Refrigerant enters and leaves the side of a brazed aluminium core through slots in four layers. At each of the two places a manifold must join the slots to one tube.

Datum: the tube's axis where it meets the core's flat side.
- Slots: four, each 5 mm wide, between 25 mm to one side of the axis and 25 mm to the other. In height they run from 15 mm below the axis to 8 mm above it at the inlet, and from 8 below to 15 above at the outlet. One design should serve both.
- Tube: aluminium, 12 mm outside, square to the core's side, welded in.
- Flat plates, 6 mm thick, close both ends flush with the core's faces, which are 80 mm apart.
- Design pressure 25 bar. All joints are welded.
- 2400 a year.

A round wall carries pressure in tension, so the manifold is half a tube laid on the core. As an extrusion in 6063 it only needs sawing and one hole, and 2400 a year justify the simple die.

The slots reach 15 mm to one side or the other. An inside radius of 16 mm covers both cases, and a symmetrical piece serves inlet and outlet. With a 4 mm wall the outside radius is 20 mm.

The length is 80 − 2 × 6 = 68 mm, which leaves room for the end plates. The 12.2 mm hole is in the middle of the crown, 0.2 mm over the tube for welding.

Hoop stress is 2.5 × 16 / 4 = 10 MPa. At the edge of the hole it may be three times that, 30 MPa, which 6063 softened by welding still bears. The 4 mm wall also gives the welder an edge that does not burn away.

CAD program (build123d, mm):

```python
"""Evaporator tank. Its origin is on the core's flat side at one end of the tank, 34 mm from the tube's axis;
z runs along the tank, and x points away from the core."""

from build123d import *

WELD_PLAY = 0.2
WET_LAYERS = 5
WET_GAP = 8
COLD_GAP = 5
PARTING = 1
CAP_SHEET = 6
LAYER_PITCH = WET_GAP + COLD_GAP + 2 * PARTING
CORE_DEPTH = (WET_LAYERS - 1) * LAYER_PITCH + WET_GAP + 2 * CAP_SHEET
SMALL_TANK_R = 20
TANK_WALL = 4
TANK_CAP = 6
TRANSITION_D = 12
X = Vector(1, 0, 0)
ON_FLOOR = (Align.CENTER, Align.CENTER, Align.MIN)
CUT = Mode.SUBTRACT


def drill(d, starts, way, depth):
    """Round holes from each start along way."""
    with Locations(*[Plane(start, z_dir=way) for start in starts]):
        Cylinder(d / 2, depth, align=ON_FLOOR, mode=CUT)


r = SMALL_TANK_R
length = CORE_DEPTH - 2 * TANK_CAP
wall = TANK_WALL
hole = TRANSITION_D

with BuildPart() as part:
    with BuildSketch():
        Circle(r)
        if wall:
            Circle(r - wall, mode=CUT)
        Rectangle(r, 2 * r, align=(Align.MAX, Align.CENTER), mode=CUT)
    extrude(amount=length)
    if hole:
        drill(hole + WELD_PLAY, [(0, 0, length / 2)], X, r)

result = part.part
```
